A small motor hangs its shaft down over a crown gear in a school-kit tank, and this pinion joins the two. All heights are measured down from the motor's mounting face.

- Motor shaft: plain, 2 mm, ending at 8 mm. A mounting plate fills the first 2 mm.
- Crown gear: module 0.5, 36 nylon face teeth, 1.3 mm high, from 9.6 to 10.5 mm down. Their tips stand 2.2 mm from the motor's axis. The pinion must give 3.6:1.
- The crown gear's hub begins at 16.5 mm.
- Pupils fit it by hand, with no gauge, and its height must still come out right.
- 3,500 rpm free; 2.4 mN m stalled.

50,000 are needed a year.

The shaft stops at 8 mm and the crown's teeth begin at 9.6 mm, so the pinion has to reach past the shaft. I make it 8 mm long with a blind bore 5 mm deep. Pushed on until the shaft bottoms, it always lies from 3 to 11 mm: 1 mm clear of the plate and 0.5 mm past the far end of the crown's teeth. No gauge is needed.

The ratio gives ten teeth. Their roots are cut deeper than usual, to 1.85 mm radius, so the crown's tips at 2.2 mm keep 0.35 mm clearance.

The inner 2.5 mm of the bore is 1.95 mm and grips the shaft; before it, a 2.05 mm guide keeps the pinion straight while it is pushed on. Stalled, the teeth see only 2.4 / 2.5 = 1 N.

It is moulded in acetal, which runs dry, with teeth and bore in the same mould half so that they are concentric.

The model, in CadQuery:

```python
"""Motor pinion. Its closed lower end lies on z = 0, 11 mm below the motor's mounting face; z points up, toward the motor."""

import math
import cadquery as cq

PRESS_BORE = 1.95  # grips the motor's 2 mm shaft
GUIDE_BORE, GUIDE_RAMP = 2.05, 0.2  # leads the rod straight to a short land of the press bore, so that a hand can push it home
LEAD_IN = 0.3
MODULE, PRESSURE_ANGLE, SHIFT, BACKLASH = 0.5, 20, 0.3, 0.1
PINION_TEETH = 10
PINION_DEDENDUM = 1.6  # in modules; the motor pinion's deep roots clear the crown's tips
PINION_L, PINION_DEPTH = 8, 5  # the motor's shaft bottoms in the blind bore, which sets the pinion's height
PINION_GRIP = 2.5  # goes on with 80 N


def polar(radius, degrees):
    return radius * math.cos(math.radians(degrees)), radius * math.sin(math.radians(degrees))


def press_bore(depth, grip):
    """The room of a bore that a rod enters at z = 0: lead-in, guide, and at the far end the land that grips."""
    guide, land = GUIDE_BORE / 2, PRESS_BORE / 2
    points = [(0, 0), (guide + LEAD_IN, 0), (guide, LEAD_IN), (guide, depth - grip - GUIDE_RAMP), (land, depth - grip), (land, depth), (0, depth)]
    return cq.Workplane("XZ").polyline(points).close().revolve(360, (0, 0, 0), (0, 1, 0))


def gear_outline(teeth, shift, dedendum):
    """A spur gear with one tooth on +x, involute flanks and round roots."""
    alpha = math.radians(PRESSURE_ANGLE)
    pitch_r = MODULE * teeth / 2
    base_r, tip_r, root_r = pitch_r * math.cos(alpha), pitch_r + MODULE * (1 + shift), pitch_r - MODULE * (dedendum - shift)
    foot_r = root_r + MODULE / 4
    thickness = MODULE * (math.pi / 2 + 2 * shift * math.tan(alpha)) - BACKLASH / 2

    def half(r):
        a = math.acos(min(1, base_r / r))
        return math.degrees(thickness / 2 / pitch_r + math.tan(alpha) - alpha - math.tan(a) + a)

    start_r, step = max(base_r, foot_r), 360 / teeth
    radii = [start_r + (tip_r - start_r) * k / 4 for k in range(5)]
    outline = cq.Workplane("XY").moveTo(*polar(foot_r, -half(foot_r)))
    for mid in (k * step for k in range(teeth)):
        rising = [polar(r, mid - half(r)) for r in radii]
        falling = [polar(r, mid + half(r)) for r in reversed(radii)]
        if start_r > foot_r:
            outline = outline.lineTo(*rising[0])
        outline = (
            outline.spline(rising[1:], includeCurrent=True)
            .threePointArc(polar(tip_r, mid), falling[0])
            .spline(falling[1:], includeCurrent=True)
        )
        if start_r > foot_r:
            outline = outline.lineTo(*polar(foot_r, mid + half(foot_r)))
        outline = outline.threePointArc(polar(root_r, mid + step / 2), polar(foot_r, mid + step - half(foot_r)))
    return outline.close()


bore = press_bore(PINION_DEPTH, PINION_GRIP).rotate((0, 0, 0), (1, 0, 0), 180).translate((0, 0, PINION_L))
pinion = gear_outline(PINION_TEETH, SHIFT, PINION_DEDENDUM).extrude(PINION_L).cut(bore)

result = pinion
```
